This is the last gear and output shaft of a model-car steering servo, swinging 90 degrees each way and carrying 123 N mm when stalled on 6 V. Its datum is the middle of the wheel's underside, which rests on the gear below: a 7-tooth pinion (module 0.4, 27.5 degrees, shift +0.35) drives it from X 6.0 up to Z 4.3, and a 1.5 mm sensor shaft, with a 0.3 mm deep flat over its last 1.8 mm that faces +X at mid-travel, reaches up to Z 3.5 and must follow it without slack and never be rammed endways. The cover's 4.85 mm bearing runs from Z 4.45 to 6.43 in a 6.7 mm boss, inside a turret of radius 5.0 with its ceiling at Z 5.51; two 16 degree stops, centred 64 degrees either side of +X, hang down to Z 4.45 and should act at 95 degrees. Above the bearing, horns fit a 20-tooth spline 4.7 mm across, 3 mm high, kept on by a 2.3 mm screw entering 3.1 mm; 200,000 a year.

Teeth, journal, spline and stop are one acetal moulding, so the steering torque crosses no joint.

- **Wheel:** 23 teeth from the 6.0 mm centres. The tooth load is 123/4.6 = 27 N, hence a 4.2 mm face.
- **Journal:** 4.8 mm, wider than the spline, so the cover passes over both. A 6 mm collar below it takes a pull.
- **Stop lug:** 26 degrees wide, since 180 − 64 − 8 − 95 = 13 degrees each side. It lies between radii 3.45 and 4.85, clear of boss and turret, and reaches Z 5.35, just under the ceiling.
- **Sensor pocket:** two small ribs press on the flat by 0.05 mm, which removes slack but still lets the shaft slide. The pocket is 3.75 mm deep, 0.25 more than the shaft needs, so the shaft never meets its floor and a push reaches the sensor only as the ribs' light drag.
- **Screw pilot:** 1.9 mm, 4.4 mm deep, with 1.28 mm left above the pocket.
- **Coring:** a 2 mm deep ring groove underneath thins the heavy middle, which limits sink and uneven shrinkage.

CAD program (build123d, mm):

```python
"""Output gear. Origin: the wheel's underside."""

import math
from build123d import *

BOTTOM_H, MIDDLE_H, TOP_H = 6, 10.4, 6.8
TURRET_H = 4
DRAFT = 0.5
RIB_DRAFT = 1
LEAD_IN = 0.3
WELL_DEPTH = 0.5
SEAM_Z = BOTTOM_H + MIDDLE_H
WELL_Z = SEAM_Z - WELL_DEPTH
TURRET_Z = SEAM_Z + TOP_H + TURRET_H
STAGES = [(0.2, 9, 47, 1, 25, 0.06), (0.4, 7, 23, 1, 27.5, 0.04), (0.4, 7, 23, 2, 27.5, 0.04), (0.4, 7, 23, 4.2, 27.5, 0.04)]
SHIFT = 0.35  # plus on pinions, minus on wheels
PINION_ADDENDUM, WHEEL_ADDENDUM = 0.85, 1.1  # in modules: the pinions' tips keep a land, and the wheels' make up the overlap
ROOT_CLEARANCE, ROOT_ROUND = 0.06, 0.08  # under the mate's tip; height of the round in a pinion's root
FACES = [stage[3] for stage in STAGES]
POT_SHAFT_D = 1.5  # carries gear 2 and the foot of the output gear: 230 MPa at the most, stalled on 6 V
THRUST_BOSS_H = 0.1
THRUST_GAP = 0.02  # grease between the gears of a stack, and under it
WHEEL_GAP = 0.25
REST_GAP = 0.25
COLLAR_D, COLLAR_H = 6, 0.1  # a pull on the spline goes through this collar into the top cover
GEAR_1_Z = WELL_Z + THRUST_BOSS_H + THRUST_GAP
GEAR_2_Z = GEAR_1_Z + FACES[0] + WHEEL_GAP
GEAR_3_Z = GEAR_2_Z + FACES[1] + WHEEL_GAP
OUTPUT_Z = GEAR_3_Z + FACES[2] + WHEEL_GAP
SPLINE_D, SPLINE_H = 4.7, 3
SPLINE_TEETH, SPLINE_DEPTH = 20, 0.25  # 20-tooth micro servo spline
JOURNAL_D = 4.8
HORN_PILOT_D, HORN_PILOT_DEPTH = 1.9, 4.4
CORING_R, CORING_DEPTH = (1.7, 2.8), 2
LUG_R, LUG_ANGLE, LUG_H = (3.45, 4.85), 26, 1.15  # meets a stop over 1.2 mm2: 25 MPa when stalled on 6 V
FLAT_DEPTH, FLAT_L = 0.3, 1.8  # on the potentiometer's shaft
KEY_L = 3.5  # the shaft slides in the output gear and stops short of the pocket's floor, so it passes on no thrust
KEY_RIB_D, KEY_RIB_PITCH, KEY_CRUSH = 0.3, 0.6, 0.05  # ribs that bear lightly on the flat
Z = (0, 0, 1)
UP = (Align.CENTER, Align.CENTER, Align.MIN)


def polar(radius, degrees):
    return radius * math.cos(math.radians(degrees)), radius * math.sin(math.radians(degrees))


def level(z):
    return Plane.XY.offset(z)


def tooth_outline(stage, count, shift, addendum, mate_addendum, first):
    """Involute teeth with round roots; the first tooth points at the angle first."""
    module, *_, pressure_angle, backlash = STAGES[stage]
    alpha = math.radians(pressure_angle)
    pitch_r = module * count / 2
    base_r, tip_r = pitch_r * math.cos(alpha), pitch_r + module * (shift + addendum)
    foot_r = pitch_r + module * (shift - mate_addendum)
    root_r = foot_r - ROOT_CLEARANCE
    thickness = module * (math.pi / 2 + 2 * shift * math.tan(alpha)) - backlash / 2

    def half_angle(r):
        roll = math.acos(min(base_r / r, 1))
        return math.degrees(thickness / 2 / pitch_r + math.tan(alpha) - alpha - math.tan(roll) + roll)

    start_r = max(base_r, foot_r)
    radii = [start_r + (tip_r - start_r) * (k / 4) ** 1.5 for k in range(5)]
    step, foot, round_r = 360 / count, half_angle(start_r), min(start_r, root_r + ROOT_ROUND)
    with BuildLine() as tooth:
        for side in (-1, 1):
            Spline([polar(r, side * half_angle(r)) for r in radii])
            if round_r < start_r:
                Line(polar(round_r, side * foot), polar(start_r, side * foot))
        ThreePointArc(polar(tip_r, -half_angle(tip_r)), (tip_r, 0), polar(tip_r, half_angle(tip_r)))
        ThreePointArc(polar(round_r, foot), polar(root_r, step / 2), polar(round_r, step - foot))
    return Face(Wire([edge.rotate(Axis.Z, first + k * step) for k in range(count) for edge in tooth.edges()]))


def wheel_outline(stage, toward):
    """A gap points toward the mating pinion."""
    count = STAGES[stage][2]
    return tooth_outline(stage, count, -SHIFT, WHEEL_ADDENDUM, PINION_ADDENDUM, toward + 180 / count)


def spline_outline(diameter):
    """Serrations with flat crests and roots."""
    step, crest, root = 360 / SPLINE_TEETH, diameter / 2, diameter / 2 - SPLINE_DEPTH
    tooth = [(root, -0.4), (crest, -0.12), (crest, 0.12), (root, 0.4)]
    with BuildSketch() as outline:
        Polygon([polar(r, step * (k + f)) for k in range(SPLINE_TEETH) for r, f in tooth], align=None)
    return outline.sketch


def sector_outline(radii, middle, angle):
    a, b = middle - angle / 2, middle + angle / 2
    with BuildSketch() as outline:
        with BuildLine():
            for r in radii:
                ThreePointArc(polar(r, a), polar(r, middle), polar(r, b))
            for end in (a, b):
                Line(polar(radii[0], end), polar(radii[1], end))
        make_face()
    return outline.sketch


def keyed_outline():
    """The flatted tip of the potentiometer shaft."""
    with BuildSketch() as outline:
        Circle(POT_SHAFT_D / 2)
        with Locations((POT_SHAFT_D - FLAT_DEPTH, 0)):
            Rectangle(POT_SHAFT_D, 2 * POT_SHAFT_D, mode=Mode.SUBTRACT)
    return outline.sketch


face, neck = FACES[3], TURRET_Z - OUTPUT_Z
with BuildPart() as gear:
    # Wheel, thrust collar, journal and stop lug
    extrude(wheel_outline(3, 0), amount=face, dir=Z)
    with Locations((0, 0, face)):
        Cylinder(COLLAR_D / 2, COLLAR_H, align=UP)
        Cylinder(JOURNAL_D / 2, neck - face, align=UP)
    extrude(sector_outline(LUG_R, 180, LUG_ANGLE), amount=face + LUG_H)
    # Spline
    with BuildSketch(level(neck)):
        add(spline_outline(SPLINE_D))
    extrude(amount=SPLINE_H)
    with BuildSketch(Plane.XZ):
        r, z = SPLINE_D / 2, neck + SPLINE_H
        Polygon((r - LEAD_IN, z), (r + LEAD_IN, z - 2 * LEAD_IN), (r + LEAD_IN, z), align=None)
    revolve(axis=Axis.Z, mode=Mode.SUBTRACT)
    # Pilot for the horn screw, keyed pocket and coring
    with BuildSketch(level(neck + SPLINE_H)):
        Circle(HORN_PILOT_D / 2)
    extrude(amount=-HORN_PILOT_DEPTH, taper=DRAFT, mode=Mode.SUBTRACT)
    with BuildSketch():  # two ribs on the flat keep the potentiometer free of lash
        add(keyed_outline())
        with Locations((POT_SHAFT_D / 2 - FLAT_DEPTH - KEY_CRUSH + KEY_RIB_D / 2, 0)), GridLocations(0, KEY_RIB_PITCH, 1, 2):
            Circle(KEY_RIB_D / 2, mode=Mode.SUBTRACT)
    extrude(amount=KEY_L + REST_GAP, mode=Mode.SUBTRACT)
    Cylinder(POT_SHAFT_D / 2, KEY_L - FLAT_L + REST_GAP, align=UP, mode=Mode.SUBTRACT)
    Cone((POT_SHAFT_D + LEAD_IN) / 2, POT_SHAFT_D / 2, LEAD_IN, align=UP, mode=Mode.SUBTRACT)
    with BuildSketch(Plane.XZ):
        (a, b), lean = CORING_R, CORING_DEPTH * math.tan(math.radians(RIB_DRAFT))
        Polygon((a, 0), (b, 0), (b - lean, CORING_DEPTH), (a + lean, CORING_DEPTH), align=None)
    revolve(axis=Axis.Z, mode=Mode.SUBTRACT)

result = gear.part
```
